- Purpose: holds the fixed end of a lift's ball screw, and carries the screw's gearbox.
- Datum: screw axis, and the housing's seating plane, which lies on 2 mm of shims on a 15 mm wall.
- Wall: bore 70 on the axis. On a 110 circle it has four 14 mm holes at 0, 90, 180 and 270 degrees, and four 20 mm holes between them.
- Bearings: two taper rollers, 25 x 52 x 22, mounted as an opposed pair. The screw's shoulder is 2 mm behind the seating plane.
- Lock nut: 44 across, in front of the bearings; its socket needs 70.
- Seal: 32 x 52 x 7, behind the bearings.
- Gearbox: face 75 mm ahead of the seating plane, four M10 threads on the 110 circle, in line with the wall's 20 mm holes.
- Load: 45 kN peak, pulling toward the wall.
- The housing must be set true to the rails, and stay set when the gearbox is removed.
- 60 a year.

Everything here is round about one axis, so the part is turned from C45 and then drilled. The screw pulls the housing against the wall, so its screws don't carry that pull. They have 2 mm of play all round in the wall's 14 mm holes, and clamp the housing where it has been set.

A 10 mm rib between the two 52 mm seats takes both bearing cups. Less the cup's 0.7 mm chamfer, it bears on a ring from 45 to 50.6 mm, 420 mm²; at 45 kN that is 107 MPa. In front of the seats the bore opens to 70 mm for the lock nut's socket.

A 66 mm neck reaches into the wall's 70 mm bore and holds the seal. The 2 mm left all round lets the housing be moved into line with the rails.

Two sets of holes share the 110 circle. Four M10 threads hold the housing to the wall. Four 11 mm through holes take the gearbox's long screws, whose heads sit in the wall's larger holes. Taking out the second set leaves the first untouched.

The part in CadQuery (millimetres):

```python
"""Thrust housing. z points to the rear, from the face that lies on the shims. It has screws of its own, and stays set when the gearbox comes off."""

import cadquery as cq

WALL_Y = 545
THRUST_T = 15
SCREW_SHOULDER = -560
BEARING_D = 52
TAPER_W = 22
HOUSING_D, HOUSING_L, HOUSING_NECK, HOUSING_PCD, HOUSING_RIB = 135, 75, 66, 110, 10
SHIM_T = 2
THRUST_Y = -WALL_Y - THRUST_T - SHIM_T
PITCH = {3: 0.5, 4: 0.7, 5: 0.8, 6: 1, 8: 1.25, 10: 1.5, 12: 1.75, 16: 2}
CLEAR = {3: 3.4, 4: 4.5, 5: 5.5, 6: 6.6, 8: 9, 10: 11}


def holes(body, start, d, depth):
    """Four holes on the pitch circle that go down from the shim face."""
    return (
        body.copyWorkplane(cq.Workplane("XY"))
        .polarArray(HOUSING_PCD / 2, start, 360, 4)
        .circle(d / 2)
        .cutBlind(-depth)
    )


def tapped(body, start, d, depth):
    """Blind threads, with the tap drill three pitches deeper."""
    body = holes(body, start, d, depth)
    return holes(body, start, round(d - PITCH[d], 1), depth + 3 * PITCH[d])


back = SCREW_SHOULDER - TAPER_W - THRUST_Y
front = back - HOUSING_RIB - TAPER_W
bore, neck, rib, room = (BEARING_D - 0.03) / 2, HOUSING_NECK / 2, 22.5, 35  # N7 seats, and room for the lock nut's socket
outer = HOUSING_D / 2
c = 1  # chamfer

housing = (
    cq.Workplane("XZ")
    .polyline([
        (room + c, -HOUSING_L),
        (outer - c, -HOUSING_L),
        (outer, -HOUSING_L + c),
        (outer, -c),
        (outer - c, 0),
        (neck, 0),
        (neck, 12 - c),
        (neck - c, 12),
        (bore + c, 12),
        (bore, 12 - c),
        (bore, back),
        (rib, back),
        (rib, back - HOUSING_RIB),
        (bore, back - HOUSING_RIB),
        (bore, front + c),
        (bore + c, front),
        (room, front),
        (room, -HOUSING_L + c),
    ])
    .close()
    .revolve(360, (0, 0, 0), (0, 1, 0))
)
housing = holes(housing, 45, CLEAR[10], HOUSING_L)
housing = tapped(housing, 0, 10, 20)

result = housing
```
